Two crank gears, one on each side of a toy gearbox, must turn as one with a driven gear between them. We need the shaft that joins the three, 100,000 a year. The crank gears' hubs run in the gearbox walls; their inner ends lie 12 mm to each side of the centre plane, and each hub offers a blind bore 8 mm deep, to be shaped to suit the shaft. The driven gear sits against one hub, and its own hub is only 4.9 mm across. Peak torque is 40 mN m. The driven gear's tooth presses sideways with 4 N, and each crank with 6 N, 9 mm outboard of the middle of its hub's bearing. A child of ten handles the shaft and presses the gears on by hand, both cranks in phase, in a room where water is about.

The cranks must stay in phase without a key or a set screw, so the shaft is a hexagon: it keys all three gears along its whole length.

At 2.5 mm across flats the corners measure 2.9 mm, which leaves about 1 mm of wall in the 4.9 mm hub. Torsion at the peak is 40 / (0.188 x 2.5³) = 14 MPa. Bending is at most 6 N x 9 mm from the cranks and 4 N x 24 mm / 4 from the tooth, 78 N mm in all, or 78 / (0.104 x 2.5³) = 48 MPa at the corners. Mild steel has ample reserve.

Length follows from the bores: 24 mm between the hubs and 8 mm in each give 40 mm, so the shaft bottoms at both ends and sets the cranks' spacing.

Drawn hexagon bar already has the section, so it is only sawn to length. Both ends are chamfered at 45 degrees to a 2.2 mm face, which finds the bore and isn't sharp. S235 contains no added lead, as suits a child's hands. Tumbling takes off the burrs, and zinc keeps off rust.

The model, in build123d:

```python
"""Hex shaft. Chamfered at both ends; it bottoms in the crank gears."""

import math
from build123d import *

TOP = Plane.XY
ADD = Mode.ADD
KEEP = Mode.INTERSECT


def polar(at, length, angle):
    return at[0] + length * math.cos(math.radians(angle)), at[1] + length * math.sin(math.radians(angle))


def heading(a, b):
    return math.degrees(math.atan2(b[1] - a[1], b[0] - a[0]))


HEX_AF, HEX_L, HEX_END_R = 2.5, 40, 1.1


def outline(nodes, inset=0.0):
    """A closed face through corners and round ends, moved inward by inset."""
    if sum(a[0] * b[1] - b[0] * a[1] for a, b in zip(nodes, nodes[1:] + nodes[:1])) < -1e-9:
        nodes = nodes[::-1]
    sides = []
    for a, b in zip(nodes, nodes[1:] + nodes[:1]):
        ra, rb = (n[2] if len(n) == 4 else 0 for n in (a, b))
        angle = math.radians(heading(a, b)) - math.asin((rb - ra) / math.dist(a[:2], b[:2]))
        along, out = Vector(math.cos(angle), math.sin(angle)), Vector(math.sin(angle), -math.cos(angle))
        sides.append((Vector(*a[:2]) + out * (ra - inset), along, out))
    joints = []
    for node, (p, d, n), (q, e, m) in zip(nodes, sides[-1:] + sides, sides):
        turn = math.atan2(d.cross(e).Z, d.dot(e))
        if len(node) == 4:
            centre, r = Vector(*node[:2]), node[2] - inset
            joints.append((centre + n * r, centre + n.rotate(Axis.Z, math.degrees(turn) % 360 / 2) * r, centre + m * r))
            continue
        corner = p + d * ((q - p).cross(e).Z / d.cross(e).Z)
        if len(node) == 2:
            joints.append((corner, None, corner))
            continue
        r = max(node[2] - math.copysign(inset, turn), 0.15)
        back = r * math.tan(abs(turn) / 2)
        joints.append((corner - d * back, corner + (e - d).normalized() * r * (1 / math.cos(turn / 2) - 1), corner + e * back))
    edges = []
    for (start, middle, end), following in zip(joints, joints[1:] + joints[:1]):
        if middle is not None:
            edges.append(Edge.make_three_point_arc(start, middle, end))
        edges.append(Edge.make_line(end, following[0]))
    return Face(Wire(edges))


def prism(nodes, a, b, plane=TOP, mode=ADD):
    return extrude(plane.offset(a) * outline(nodes), b - a, dir=plane.z_dir, mode=mode)


def turned(profile, at=(0, 0), plane=TOP, mode=ADD, arc=360, start=0):
    """A profile of (radius, level) revolved about the normal through at."""
    place = plane.location * Pos(*at)
    return revolve(place * Rot(90, 0, 0) * Rot(0, start, 0) * outline(profile), Axis.Z.located(place), arc, mode=mode)


def hexagon(across):
    return [polar((0, 0), across / math.sqrt(3), 60 * k) for k in range(6)]


end, r = HEX_L / 2, HEX_END_R
with BuildPart() as p:
    prism(hexagon(HEX_AF), -end, end)
    turned([(0, -end), (r, -end), (r + 1, 1 - end), (r + 1, end - 1), (r, end), (0, end)], mode=KEEP)

result = p.part
```
